- The shell closes the front of a spray drone and gives its sensors a view.
- Datum: centre line, 1 mm ahead of the frame's front edge and level with its top; y negative forward, z up.
- It is screwed to a plate whose front face is at y -58, with M4 threads at x ±169, z -36 and x ±112, z -130.
- A lidar, 102 x 84 mm, centred at z -49, reaches forward to y -162 and needs an open window.
- A camera, 52 x 44 mm, sits behind the wall at y -124, z -139 and looks 42 degrees below the horizon.
- A flat radar, 68 x 62 x 3 mm, sits outside under the chin at y -47, z -180. Its lead goes inside.
- A hood meets the nose at z 0, about 445 mm wide at the back.
- Cooling air must enter through filtered openings. A foam mat, 86 x 104 x 3 mm, is glued behind each oblique face from z -5 to z -109; its outer edge runs from x 156 at the top to x 151 at the bottom.
- Sun, rain, spray mist, daily rinsing.
- 300 a year.

A formed sheet would need every window trimmed and could not make deep screw seats. I mould the nose in ASA, which stands sunlight without paint, with a 2.5 mm wall.

The shape follows from one opening direction, fore and aft. The sides run out at 4 degrees and the underside at 3. The lidar and camera windows have 1 degree and the vents 0.6, so none of them needs a slide. The radar's 8 mm lead hole lies across that direction and is drilled afterwards.

Four tapered wells reach back to the plate at y -58, so short M4 screws clamp 2.5 mm of plastic straight onto metal. Flat facets with 6 mm edge rounding give the camera, the radar and the filter mats plain faces to be glued to. The lidar window, 106 x 88 mm, leaves 2 mm round the lidar and has a raised rim outside and a collar inside. Two vents on each oblique face let the air in.

The camera window's lower edge is at z -153, so the camera laps the wall by about 3 mm all round. At z -158 the window would run 3.5 mm past the camera's lower edge along the slope and leave a slot about 40 mm wide, which would let in mist and rinsing water.

The vents are drawn to suit the mats. Lower vents with outer corners at x 155 would let in unfiltered air, because the mats end at x 152 there, and with their lower edges at z -108 the mats would lap the wall by only about 1 mm, too little to glue. So these corners end at x 150 and the lower edges at z -105, and the mats lap the wall by at least 3 mm round all the vents. That costs about 8% of the vents' area.

The 2 mm round the lidar adds up to about 7 cm², which would also let in unfiltered air. At the top the wall reaches less than 1 mm back past the lidar's front, too little for a foam seal, so the collar runs 10 mm back round the lidar. A strip of closed-cell foam, 8 mm wide and 3 mm thick, is glued inside the collar and squeezed to 2 mm. Its rear edge is bevelled, so that the nose slides over the lidar.

CAD program (CadQuery, mm):

```python
"""Nose."""

import math
import cadquery as cq

CLEAR = {3: 3.4, 4: 4.5, 5: 5.5, 6: 6.6, 8: 9}
SIDES = (1, -1)


def sin(degrees):
    return math.sin(math.radians(degrees))


def cos(degrees):
    return math.cos(math.radians(degrees))


SHELL = 2.5
NOSE_HALF = 222
NOSE_L = 164
NOSE_ROUND = 6
CHIN_DEPTH = 197
NOSE_PLAN = [((0, -NOSE_L, 0), -90), ((58, -NOSE_L, 0), -72), ((92, -153, 0), -46), ((202, -46, 0), -24)]
NOSE_FACETS = [*((at, azimuth, lean) for (at, azimuth), lean in zip(NOSE_PLAN, (-2, -3, -4, -4))), ((0, -161, -94), -90, -33), ((0, -145, -119), -90, -42), ((88, -147, -117), -52, -43), ((218, 0, -113), -8, -42), ((0, -104, -163), -90, -87), ((0, 0, 40), 0, 90), ((0, 40, 0), 90, 0)]
CHIN_FACETS = [((0, -100, -162), -90, -71), ((92, -40, -165), -12, -50), ((0, 0, -CHIN_DEPTH), -90, -87), ((0, 0, -150), 0, 90), ((0, 40, 0), 90, 0)]
CHEEK_FACETS = [((199, -38, -110), -55, -4), ((NOSE_HALF, 0, 0), -4, -2), ((0, -50, 0), -90, 0), ((0, -44, -24), -90, 52), ((0, -44, -104), -90, -60), ((0, 40, 0), 90, 0)]  # a rib down each side
LIDAR_Z, LIDAR_W, LIDAR_H, LIDAR_LIP, LIDAR_COLLAR = -49, 104, 86, 1.2, 12  # the collar ends this far behind the nose's front
VENTS = [[(106, -8, 8), (154, -8, 2), (147, -26, 10), (112, -26, 8), (97, -42, 1), (97, -22, 10)],
         [(97, -49, 2), (152, -49, 2), (145, -68, 10), (116, -68, 2), (116, -86, 2), (151, -86, 2), (143, -105, 10), (97, -105, 2)]]  # the filter mats lap the wall round them by at least 3 mm
CAMERA_WINDOW = [(23, -124, 6), (-23, -124, 6), (-23, -153, 6), (23, -153, 6)]  # the camera laps the wall round it by 3 mm
CHIN_AT = cq.Location((0, -100, -162), (1, 0, 0), 161) * cq.Location((0, -56, 0))
SENSOR_PLATE_Y = -58
NOSE_SEATS = [(s * x, z) for x, z in ((169, -36), (112, -130)) for s in SIDES]


def outline(points):
    """A flat face through corners (u, v, radius)."""
    flat = [(u, v) for u, v, _ in points]
    sketch = cq.Sketch().polygon([*flat, flat[0]])
    for u, v, radius in points:
        sketch = sketch.reset().vertices(cq.selectors.NearestToPointSelector((u, v, 0))).fillet(radius)
    return sketch.reset()


def oblong(width, height, radius, v):
    u = width / 2
    low, high = v - height / 2, v + height / 2
    return outline([(u, high, radius), (-u, high, radius), (-u, low, radius), (u, low, radius)])


def slab(sketch, start, end, draft):
    """An outline in the front view, extruded from start to end along the view's normal."""
    return cq.Workplane("XZ").workplane(offset=start).placeSketch(sketch).extrude(end - start, taper=draft)


def faceted(facets, radius, wall=0):
    """A body bounded by flat facets and their mirror images, with rounded edges; with a wall, the room inside it."""
    core = cq.Workplane().box(1200, 1200, 1200)
    for (x, y, z), azimuth, elevation in facets:
        for s in SIDES:
            normal = cq.Vector(s * cos(elevation) * cos(azimuth), cos(elevation) * sin(azimuth), sin(elevation))
            facet = cq.Plane(cq.Vector(s * x, y, z) - normal * radius, normal=normal)
            core = core.cut(cq.Workplane(facet).box(4000, 4000, 4000, centered=(True, True, False)))
    # shelling a closed body leaves the core hollow; the outer skin alone bounds the rounded body
    hollow = core.solids().val().shell([], radius - wall)
    skin = max(hollow.Shells(), key=lambda shell: shell.Area())
    return cq.Workplane(obj=cq.Solid.makeSolid(skin))


def nose_form(wall=0):
    form = (
        faceted(NOSE_FACETS, NOSE_ROUND, wall)
        .union(faceted(CHIN_FACETS, NOSE_ROUND, wall))
        .union(faceted(CHEEK_FACETS, 4, wall))
    )
    start = SHELL - wall
    for x, z in NOSE_SEATS:
        pit = cq.Solid.makeCone(4.5 + wall, 6.5 + wall, 110 - start, cq.Vector(x, SENSOR_PLATE_Y - start, z), cq.Vector(0, -1, 0))
        form = form.cut(cq.Workplane(obj=pit))
    return form


def nose_skin():
    lip = slab(oblong(LIDAR_W + 9, LIDAR_H + 9, 7, LIDAR_Z + 0.5), NOSE_L - 5, NOSE_L + LIDAR_LIP, 3)
    room = cq.Workplane(origin=(0, -300, -300)).box(600, 300, 300, centered=(True, False, False))
    return nose_form().union(lip).intersect(room)


def nose_moulding():
    nose = nose_skin().cut(nose_form(SHELL))
    nose = nose.union(slab(oblong(LIDAR_W + 7, LIDAR_H + 7, 6.5, LIDAR_Z), NOSE_L - 2, NOSE_L - LIDAR_COLLAR, 1))  # the collar, which holds a foam strip round the lidar
    nose = nose.cut(slab(oblong(LIDAR_W + 2, LIDAR_H + 2, 4, LIDAR_Z), NOSE_L - LIDAR_COLLAR - 2, NOSE_L + 2, 1))
    nose = nose.cut(slab(outline(CAMERA_WINDOW), 95, 150, 1))
    for s in SIDES:
        for vent in VENTS:
            nose = nose.cut(slab(outline([(s * x, z, r) for x, z, r in vent]), 76, 152, 0.6))
    screws = cq.Workplane("XZ").workplane(offset=-SENSOR_PLATE_Y).pushPoints(NOSE_SEATS).circle(CLEAR[4] / 2).extrude(SHELL)
    return nose.cut(screws)


chin_hole = cq.Workplane(cq.Plane(CHIN_AT)).circle(8 / 2).extrude(-(SHELL + 1))

result = nose_moulding().cut(chin_hole)
```
